The nose camera of a small drone sits in a two-part barrel that tilts ±90°. This is the rear part, needed 50,000 times a year.

Datum: middle of the tilt axis, x along it to the right, y forward.

- The front part meets it on the plane y = 0. There the barrel is 21 high and 20.2 wide, with edges rounded to 1.8.
- The front part has two 1.1 pilot holes for 1.4 mm screws with 2.7 heads, at (x, z) = (6.6, 8.1) and (-6.6, -8.1).
- Fixed cheeks stand at x = ±11. Their bearing seats, 1 mm long, have bores of 4.65 on the left and 4.8 on the right; this part supplies the rear half of the left journal, and the front part all the rest.
- A fixed wall lies 12.7 behind the axis.
- The camera module, 8.5 square, reaches 1.5 behind the axis. Its 1.1 lead leaves through the left journal.
- The barrel must be light, and open for repair.

The barrel is split on the tilt axis, so this half draws straight backward from a simple two-part mould. ABS is light and tough enough for a housing with 1.1 walls.

The back is half an ellipse, 21 high and 12.3 deep. Its largest radius is thus 12.3, and it clears the wall by at least 0.4 at every angle. Discs of 11 at each side reach x = ±10.8, 0.2 from the cheeks, and keep the rest of the barrel away from them.

The half journal on the left is 4.4 across, and its 2.4 bore passes the lead.

Screws enter from behind through scallops of 2.9, which show in the skin, and bear on seats 1.1 thick. Bosses join the scallops to the wall. The back also has a shallow rectangular pocket, with the wall carried round behind it.

The model, in build123d:

```python
"""Camera rear."""

import math
from functools import cache
from build123d import *

DRAFT = 1.0
SCREW_CLEAR = 1.6
COUNTERBORE = 2.9
BARREL_R, BARREL_BACK, BARREL_HALF, BARREL_EDGE = 10.5, 12.3, 10.1, 1.8
CHEEK_BOSS_D, CHEEK_BOSS_X, TRUNNION_D, TRUNNION_X, LEAD_BORE = 11, 10.8, 4.4, 12.1, 2.4
BARREL_SCREWS, BARREL_POCKET = [(6.6, 8.1), (-6.6, -8.1)], ((-3.7, 4.2), -10.4, (-7, -1.5))  # x, z; the pocket's x, floor and z
BARREL_WALL, BARREL_SEAT = 1.1, 1.1


def block(x, y, z):
    """A box from ranges along x, y and z."""
    return Solid.make_box(max(x) - min(x), max(y) - min(y), max(z) - min(z), Plane((min(x), min(y), min(z))))


def prism(points, plane, start, end, radius=0.0):
    """A polygon on a plane, extruded between two offsets from it."""
    with BuildPart() as bar:
        with BuildSketch(plane.offset(start)) as outline:
            Polygon(*points, align=None)
            if radius:
                fillet(outline.vertices(), radius)
        extrude(amount=end - start, dir=plane.z_dir)
    return bar.part.solid()


def rod_x(y, z, d, x0, x1):
    """A cylinder along x."""
    return Solid.make_cylinder(d / 2, abs(x1 - x0), Plane((min(x0, x1), y, z), z_dir=(1, 0, 0)))


def rod_y(x, z, d, y0, y1, draft=0.0):
    """A pin along y that has diameter d at y1."""
    plane, length = Plane((x, y0, z), z_dir=(0, y1 - y0, 0)), abs(y1 - y0)
    if draft:
        return Solid.make_cone(d / 2 + length * math.tan(math.radians(draft)), d / 2, length, plane)
    return Solid.make_cylinder(d / 2, length, plane)


def drafted_width(half, way):
    """A slab about x = 0 that narrows along y by the draft."""
    lean = 15 * math.tan(math.radians(DRAFT))
    return prism([(half, 0), (half - lean, way * 15), (lean - half, way * 15), (-half, 0)], Plane.XY, -15, 15)


def barrel_half(way, wall=0.0):
    """The front (1) or rear (-1) half of the drum as a solid."""
    with BuildPart() as drum:
        with BuildSketch(Plane.YZ):
            with BuildLine():
                if way > 0:
                    ThreePointArc((0, wall - BARREL_R), (BARREL_R - wall, 0), (0, BARREL_R - wall))
                else:
                    EllipticalCenterArc((0, 0), BARREL_BACK - wall, BARREL_R - wall, start_angle=90, arc_size=180)
                Line((0, wall - BARREL_R), (0, BARREL_R - wall))
            make_face()
        extrude(amount=15, both=True)
        add(drafted_width(BARREL_HALF - wall, way), mode=Mode.INTERSECT)
        fillet([e for e in drum.edges() if e.geom_type != GeomType.LINE], BARREL_EDGE - wall)
    return drum.part.solid()


def trunnion_half(way):
    discs = rod_x(0, 0, CHEEK_BOSS_D, -15, 15) & drafted_width(CHEEK_BOSS_X, way)
    return [discs, rod_x(0, 0, TRUNNION_D, -TRUNNION_X, 0) & drafted_width(15, way)]


def barrel_pocket(grow):
    (x0, x1), floor, (z0, z1) = BARREL_POCKET
    return block((x0 - grow, x1 + grow), (-15, floor + grow), (z0 - grow, z1 + grow))


def barrel_scallops():
    return [rod_y(x, z, COUNTERBORE, -15, -BARREL_SEAT, 0.5) for x, z in BARREL_SCREWS]


@cache
def make_camera_rear():
    """The half of the barrel that takes the screws' heads."""
    with BuildPart() as rear:
        add([barrel_half(-1), *trunnion_half(-1)])
        # Inside: two screw bosses
        bosses = [rod_y(x, z, COUNTERBORE + 2, -14, 1, 0.5) for x, z in BARREL_SCREWS]
        add(barrel_half(-1, BARREL_WALL).cut(*bosses, barrel_pocket(BARREL_WALL)), mode=Mode.SUBTRACT)
        add([*barrel_scallops(), barrel_pocket(0), *[rod_y(x, z, SCREW_CLEAR, -5, 1) for x, z in BARREL_SCREWS],
             rod_x(0, 0, LEAD_BORE, -15, -8)], mode=Mode.SUBTRACT)
    return rear.part


result = make_camera_rear()
```
